A slip ring hangs in the middle of a camera's turning spindle, and its core must be kept from turning with it. The core ends in a Ø5 mm stub with two flats 4 mm apart; taking the slip ring's axis and the lower ends of two M2 standoffs as datum, the flats run from 1.2 mm above to 2.5 mm below, and the standoffs stand at (0, ±32.5) on an aluminium carrier that sees −20 to +60 °C. A Ø34 mm magnet turns 0.8 mm above the datum, thin leads with plugs leave the stub's end, coil below and must not touch it, and two sockets hang from a board above, at y = −24.2 from x = 2 and at y = 23.6 from x = −2, both extending towards positive x; 400 a year, loaded only by the slip ring's friction.

The load is tiny; the room is what decides. A flat plate fits under the magnet, so I laser cut it from 1.5 mm 6061-T6 sheet. This is the carrier's kind of metal, so the span of 65 mm grows with it and does not bow towards the magnet. Tumbling takes off the burr, which would chafe the leads.

A disc of 18 mm radius covers the magnet, whose radius is 17 mm, and keeps the leads off it everywhere but at the slot. A slot 4.3 mm wide, open at one side to let the leads in, goes over the flats from below. Its 0.3 mm of play lets the core rock by about 6° either way, which does no harm, and spares the core any side force. The stub passes 1 mm through the plate, so the flats are engaged over its full thickness.

Left open, the slot is a gap 4.3 mm wide across the magnet's face, and a thin lead can rise through it and rub. Once the leads are in, a strip of polyimide tape 10 mm wide therefore closes the slot from below, from just beside the stub to the disc's rim. It holds on nearly 3 mm of metal along either side, so the plate is degreased after tumbling.

The two arms are 5 mm wide and run at x = −5.5, clear of the sockets, before bending in to the standoffs.

The part in CadQuery (millimetres):

```python
"""Slip ring stay. Its fork keeps the slip ring's core from turning, and its disc, with tape over the slot, keeps the leads off the magnet.
It is of the carrier's alloy, so heat does not bow it. Z counts from its underside, 1.5 below the standoffs' lower ends."""

import math
import cadquery as cq

CLEAR = {2: 2.4, 2.5: 2.9, 3: 3.4, 4: 4.5, 6: 6.6}  # ISO 273, medium
TIE_R = 32.5
SLIP_STUB_D = 5
SLIP_FLATS = (4, 3.7)
STAY_T = 1.5
STAY_R = 18
STAY_ARM_W = 5
STAY_KNEE = (-5.5, 29.8)
STAY_PLAY = 0.3


def polar(radius, degrees):
    return radius * math.cos(math.radians(degrees)), radius * math.sin(math.radians(degrees))


def around(radius, *turns):
    return [polar(radius, turn) for turn in turns]


PAN_POSTS = around(TIE_R, -90, 0, 90)
STAY_POSTS = PAN_POSTS[::2]

(x, y), fork = STAY_KNEE, SLIP_FLATS[0] + STAY_PLAY

stay = cq.Workplane("XY").circle(STAY_R).extrude(STAY_T)
stay = stay.union(
    cq.Workplane("XY").center(x, 0).slot2D(2 * y + STAY_ARM_W, STAY_ARM_W, 90).extrude(STAY_T)
)
for px, py in STAY_POSTS:  # the arms bend round the pan board's sockets
    knee_y = math.copysign(y, py)
    dx, dy = px - x, py - knee_y
    stay = stay.union(
        cq.Workplane("XY")
        .center((px + x) / 2, (py + knee_y) / 2)
        .slot2D(math.hypot(dx, dy) + STAY_ARM_W, STAY_ARM_W, math.degrees(math.atan2(dy, dx)))
        .extrude(STAY_T)
    )

slot = (
    cq.Workplane("XY")
    .box(2 * STAY_R, fork, STAY_T, centered=(False, True, False))
    .edges("|Z")
    .fillet(0.5)
    .translate((-SLIP_STUB_D / 2 - STAY_PLAY, 0, 0))
)
holes = cq.Workplane("XY").pushPoints(STAY_POSTS).circle(CLEAR[2] / 2).extrude(STAY_T)

result = stay.cut(slot).cut(holes)
```
